A cable boom stands on a welding robot's elbow, but the place for its post is not over the elbow's mounting pad. This part bridges the two. From the pad's centre, the pad is about 58 mm long and 62 mm wide, with four M8 tapped holes, 30 mm apart lengthwise and 36 mm across. The post's flange, 96 by 76 mm, is centred 129 mm further forward at any convenient height, and takes four M8 screws from above, 74 mm apart lengthwise and 16 mm across. In front of the pad a turning forearm passes only 6 mm below the pad's plane. The boom with its leads weighs about 8 kg and is shaken at up to twice its weight. 1,000 a year, in spatter.

With 6 mm to the turning forearm there is no room for ribs or nuts underneath, so the bridge is a plain thick plate. It is cut by laser from 12 mm S235, tapped, tumbled and painted.

It measures 220 × 76 mm, from 43 mm behind the pad's centre to the front edge of the post's flange, and is as wide as that flange. The post stands 100 mm past the pad's edge. Twice 8 kg pressing down there bends the plate with 16 N m, only 9 MPa on 76 × 12 mm.

Four 9 mm holes take the screws into the pad. The post's four holes are tapped M8 right through, which gives 12 mm of thread, one and a half diameters. The post can be taken off from above while the foot stays on the elbow. Post screws must not be longer than flange and plate together, or they would near the forearm.

The model, in build123d:

```python
"""Boom foot."""

import math
from typing import NamedTuple
from build123d import *

ELBOW_UP = 115
CRANK_L = 210
LINK_Y = -40
STOCK = 3  # on cast faces that are machined
PRINT_L = 25  # cores reach so far out of a casting
PRESS = 0.04  # interference of a bearing ring in a bored seat; half of it on a ground journal, a quarter for the smallest rings
PITCH = {3: 0.5, 4: 0.7, 5: 0.8, 6: 1, 8: 1.25, 10: 1.5, 12: 1.75, 16: 2}
CLEAR = {3: 3.4, 4: 4.5, 5: 5.5, 6: 6.6, 8: 9, 10: 11, 12: 13.5, 16: 18}  # ISO 273
EYE_R = 34
FORK_R, FORK_GAP, FORK_W = 30, 51, 76
FORK_Y = LINK_Y + 1.5  # the middle of the gap, which takes the spacer's flange too
PIN_D, PIN_PILOT_D = 20, 28
HOUSING_REAR, HOUSING_SIDE, HOUSING_TOP = -238, 44, 78
NOSE_X, NOSE_D, BULKHEAD_T = 50, 146, 16
LUG_Y = 43
PORT_AT = (-165, -14)
PORT_D = 72
PORT_COVER_D = 96
WINDOW_RIM_T = 22
R_GROMMET_AT = (-40, -40)
BLANKING_AT, BLANKING_D = (-86, -71, -25), 16  # a spare way for the user's leads
ELBOW_CLAMP_AT, ELBOW_CLAMP_WALL = (-146, -60, -28), 12
CASE_L = 33
BOOM_FOOT = (220, 76, 12)
POST_FLANGE = (96, 76, 8)
POST_X = 136
STRUT_FOOT_Z = -56
ELBOW_BEARING, ELBOW_SEAL = (35, 62, 18), (45, 62, 7)
FRONT, REAR, LEFT, RIGHT, UP, DOWN = (1, 0, 0), (-1, 0, 0), (0, 1, 0), (0, -1, 0), (0, 0, 1), (0, 0, -1)


def on(point, normal):
    """The work plane of a face at that point, looking that way."""
    return Plane(point, (0, 1, 0) if normal[0] else (1, 0, 0), normal)


def polar(radius, angle):
    return radius * math.cos(math.radians(angle)), radius * math.sin(math.radians(angle))


def ring(circle, count, start=0):
    return tuple(polar(circle / 2, start + 360 * k / count) for k in range(count))


def grid(across, along):
    return tuple((i * across / 2, j * along / 2) for i, j in ((1, 1), (-1, 1), (-1, -1), (1, -1)))


def corners(width, height, radius, x=0, y=0):
    """The four circles that a rounded rectangle is drawn round."""
    return [(x + u, y + v, radius) for u, v in grid(width - 2 * radius, height - 2 * radius)]


def band(circles, inset=0.0, at=Plane.XY):
    """The sketch that a band takes round circles (x, y, radius), anticlockwise. A negative radius is a hollow."""
    circles = [(Vector(x, y), r - inset) for x, y, r in circles]
    normals = []
    for (a, r), (b, s) in zip(circles, circles[1:] + circles[:1]):
        normals.append((b - a).normalized().rotate(Axis.Z, -math.degrees(math.acos((r - s) / (b - a).length))))
    edges = []
    for k, (centre, r) in enumerate(circles):
        came, goes, (after, s) = normals[k - 1], normals[k], circles[(k + 1) % len(circles)]
        edges += [Edge.make_tangent_arc(centre + came * r, came.rotate(Axis.Z, 90), centre + goes * r), Edge.make_line(centre + goes * r, after + goes * s)]
    return Face(Wire(edges)).moved(at.location)


def prism(circles, at, height, draft=0.0):
    """A band extruded from a plane."""
    with BuildPart() as solid:
        if draft:
            loft([band(circles, 0, at), band(circles, abs(height) * math.tan(math.radians(draft)), at.offset(height))], ruled=True)
        else:
            extrude(band(circles, 0, at), height, dir=at.z_dir)
    return solid.part


def spun(points, at=Plane.XY):
    """A profile of (diameter, height) or (diameter, height, corner radius), revolved about the plane's normal."""
    with BuildPart() as solid:
        with BuildSketch(Plane(at.origin, at.x_dir, -at.y_dir)) as profile:
            Polygon(*[(p[0] / 2, p[1]) for p in points], align=None)
            for d, z, radius in [p for p in points if len(p) == 3]:
                fillet(profile.vertices().sort_by_distance((d / 2, z, 0))[0], radius)
        revolve(axis=Axis(at.origin, at.z_dir))
    return solid.part


def rod(at, d, z0, z1, draft=0.0):
    """A cylinder on the plane's normal, d at z0; with draft it narrows toward z1."""
    return spun([(0, z0), (d, z0), (d - 2 * abs(z1 - z0) * math.tan(math.radians(draft)), z1), (0, z1)], at)


class Seat(NamedTuple):
    """A round face or recess, machined to depth under a plane. Within the diameter "open" there is no floor to cut."""
    at: Plane
    d: float
    depth: float = 0
    open: float = 0
    lead: float = 0
    over: float = STOCK + 1

    def solids(self):
        mouth = [(self.d, -self.lead), (self.d + 2 * self.lead, 0), (self.d, 0)] if self.lead else []
        return spun([(0, -self.depth), (self.d, -self.depth), *mouth, (self.d, self.over), (0, self.over)], self.at).solids()

    def core(self, through=False, out=PRINT_L):
        """The recess as it is cast."""
        return rod(self.at, self.d - 2 * STOCK, -self.depth + (-STOCK - 1 if through else STOCK), out)


class Flat(NamedTuple):
    """An oblong face or pocket, milled to depth under a plane."""
    at: Plane
    width: float
    height: float
    depth: float = 0
    radius: float = 10
    over: float = STOCK + 1
    open: tuple = (0, 0)

    def solids(self):
        return prism(corners(self.width, self.height, self.radius), self.at.offset(-self.depth), self.depth + self.over).solids()

    def core(self):
        """The pocket as it is cast."""
        return prism(corners(self.width - 2 * STOCK, self.height - 2 * STOCK, self.radius - STOCK), self.at.offset(STOCK - self.depth), self.depth + STOCK)


class Holes(NamedTuple):
    """A pattern of holes. kind: "tap" or "clear" for a screw of that size; "drill" or "ream" to that size. sink: a counterbore's diameter and depth."""
    at: Plane
    spots: tuple
    size: float
    depth: float
    kind: str = "tap"
    through: bool = False
    sink: tuple = ()
    fine: float = 0

    @property
    def pitch(self):
        return self.fine or PITCH[self.size]

    @property
    def d(self):
        return CLEAR[self.size] if self.kind == "clear" else self.size

    @property
    def drill(self):
        return round(self.size - self.pitch + 0.001, 1) if self.kind == "tap" else round(self.d - (0.2 if self.d < 13 else 0.5) * (self.kind == "ream"), 1)

    @property
    def full(self):
        """How deep tap or reamer goes."""
        return self.depth + self.through * (2.2 * self.pitch if self.kind == "tap" else 0.5)

    @property
    def drilled(self):
        """How deep the drill's full diameter goes."""
        return self.full + (2 * self.pitch if self.kind == "tap" else self.kind == "ream")

    @property
    def tip(self):
        return self.drilled + 0.3 * self.drill

    def places(self, rise=0):
        return [self.at.location * Pos(x, y, rise) for x, y in self.spots]

    def radial_places(self):
        """The places, each with its x pointing away from the pattern's middle."""
        return [place * Rot(0, 0, math.degrees(math.atan2(y, x))) for place, (x, y) in zip(self.places(), self.spots)]

    def solids(self):
        mouth = [(self.sink[0], -self.sink[1]), (self.sink[0], 1)] if self.sink else []
        steps = [(0, -self.tip), (self.drill, -self.drilled), *([(self.drill, -self.full), (self.d, -self.full)] if self.drill != self.d else [])]
        one = spun([*steps, (self.d, -self.sink[1] if self.sink else 1), *mouth, (0, 1)])
        return [one.solid().moved(place) for place in self.places()]

    def mate(self, thickness, at=None, sink=()):
        """The clearance holes of the piece that is screwed on: a plate on z = 0, unless its face is given."""
        return Holes(at or on((0, 0, thickness), UP), self.spots, self.size, thickness, "clear", True, sink)

    def threads(self):
        return [{"male": False, "d": self.size, "pitch": self.pitch, "from": list(a.position), "to": list(b.position)} for a, b in zip(self.places(), self.places(-self.depth))]


def machine(*features):
    """Takes the features out of the piece that is being built."""
    add([solid for feature in features for solid in feature.solids()], mode=Mode.SUBTRACT, clean=False)


def plate(width, height, thickness, radius, *patterns, x=0):
    """A flat blank on z = 0 with the clearance holes for patterns of screws."""
    with BuildPart() as blank:
        with BuildSketch():
            with Locations((x, 0)):
                RectangleRounded(width, height, radius)
            for holes in patterns:
                with Locations(*holes.spots):
                    Circle(CLEAR[holes.size] / 2, mode=Mode.SUBTRACT)
        extrude(amount=thickness)
    return blank.part


class WaveGear(NamedTuple):
    """A strain wave unit along z, its output toward +z; z = 0 is the face that it is bolted on."""
    ratio: int
    cup: float
    rear: tuple  # diameter, z
    flange: tuple  # diameter, from, to
    front: tuple  # diameter, z
    output: tuple  # diameter, z
    hub: float  # z at which the output hub and its bearing begin
    bearing: tuple  # crossed roller; the R set has none
    shaft: tuple  # diameter, bore, z of its shoulder, z of its end
    fixing: tuple  # spots, screw
    driving: tuple  # spots, screw, depth
    teeth: float  # z at which the splines begin
    input_bearing: tuple  # one in the case, one in the output hub
    snout: tuple = ()  # diameter, z; it carries the first of them out to the load

    @property
    def start(self):
        return (self.snout or self.rear)[1]


R_GEAR = WaveGear(50, 82, (80, -8), (110, 0, 14), (88, 21), (68, 42), 18, (), (45, 36, -12, -32), (ring(100, 8, 22.5), 5), (ring(54, 9, 20), 6, 12), 3, (45, 58, 7))
CENTRE = ((0, 0),)


def fork_cuts(x, z):
    """The two ears that hold a link pin."""
    head, nut = on((x, LINK_Y - FORK_W / 2, z), RIGHT), on((x, LINK_Y + FORK_W / 2, z), LEFT)
    return {
        "head face": Seat(head, 42),
        "pin bore": Holes(head, CENTRE, PIN_D, FORK_W + STOCK, "ream", True),
        "pilot bore": Seat(head, PIN_PILOT_D, 20, 0, 0.5, 1),
        "nut face": Seat(nut, 42),
    }


NOSE_FACE = on((NOSE_X, 0, 0), FRONT)
PORT_FACE = on((PORT_AT[0], HOUSING_SIDE, PORT_AT[1]), LEFT)
CASE_FACE = on((CASE_L / 2, HOUSING_SIDE, 0), LEFT)
BOOM_PAD, STRUT_PAD = on((7, 0, HOUSING_TOP), UP), on((HOUSING_REAR, 0, STRUT_FOOT_Z + 16), REAR)
LUG_DEPTH = ELBOW_BEARING[2] + ELBOW_SEAL[2] + 1


def lug_cuts(name, side):
    lug = on((0, side * LUG_Y, -ELBOW_UP), (0, side, 0))
    return {
        f"{name} lug": Seat(lug, 84, over=3),
        f"{name} bearing seat": Seat(lug, ELBOW_BEARING[1] - PRESS, LUG_DEPTH, 0, 0.5, 1),
        f"{name} relief": Seat(lug.offset(-LUG_DEPTH), 54, 1, over=1),
    }


HOUSING_CUTS = {
    "nose": Seat(NOSE_FACE, NOSE_D + 6, open=70),
    "reducer pilot": Seat(NOSE_FACE, R_GEAR.rear[0], BULKHEAD_T + 1, 60, 0.5, 1),
    "reducer screws": Holes(NOSE_FACE, *R_GEAR.fixing, 12.5),
    "roll housing screws": Holes(NOSE_FACE, tuple(spot for k, spot in enumerate(ring(130, 16)) if k % 4), 5, 12.5),
    **lug_cuts("left", 1), **lug_cuts("right", -1),
    **fork_cuts(-CRANK_L, -ELBOW_UP),
    "fork": Flat(on((-CRANK_L + 5, FORK_Y, -ELBOW_UP - FORK_R), DOWN), 136, FORK_GAP, FORK_R + EYE_R + 4, over=3),
    "case face": Flat(CASE_FACE, CASE_L + 1, 146, radius=8),
    "belt window": Flat(on((21, HOUSING_SIDE, 0), LEFT), 18, 70, WINDOW_RIM_T + 2, 8, 1),  # leaves a land of 2 for the case's front wall
    "case screws": Holes(CASE_FACE, grid(18, 108), 5, 14),
    "port face": Seat(PORT_FACE, PORT_COVER_D + 8, open=PORT_D - 4),
    "port screws": Holes(PORT_FACE, ring(84, 4, 45), 4, 8),
    "grommet hole": Holes(on((R_GROMMET_AT[0], HOUSING_SIDE - 2, R_GROMMET_AT[1]), LEFT), CENTRE, 16, 10, "drill", True, (24, 1)),
    "spare hole": Holes(on(BLANKING_AT, RIGHT), CENTRE, BLANKING_D, 11, "drill", True, (24, 1.5)),
    "clamp screw": Holes(on(ELBOW_CLAMP_AT, RIGHT).offset(ELBOW_CLAMP_WALL), CENTRE, 5, ELBOW_CLAMP_WALL, through=True, sink=(12, 2)),
    "boom pad": Flat(BOOM_PAD, 70, 76),
    "boom screws": Holes(BOOM_PAD, grid(30, 36), 8, 17, through=True),
    "strut pad": Flat(on((HOUSING_REAR, -5, -32), REAR), 104, 76),
    "strut screws": Holes(STRUT_PAD, ((10, 0), (-10, 0)), 6, 10, through=True),
}
BOOM_FOOT_X = POST_X + POST_FLANGE[0] / 2 - BOOM_FOOT[0] / 2 - BOOM_PAD.origin.X
POST_SCREWS = Holes(on((POST_X - BOOM_PAD.origin.X, 0, BOOM_FOOT[2]), UP), grid(74, 16), 8, BOOM_FOOT[2], through=True)


def boom_foot_blank():
    return plate(*BOOM_FOOT, 6, HOUSING_CUTS["boom screws"], x=BOOM_FOOT_X)


def rise(z):
    return Pos(0, 0, z)


with BuildPart() as piece:
    add(boom_foot_blank())
    machine(POST_SCREWS)

result = piece.part
```
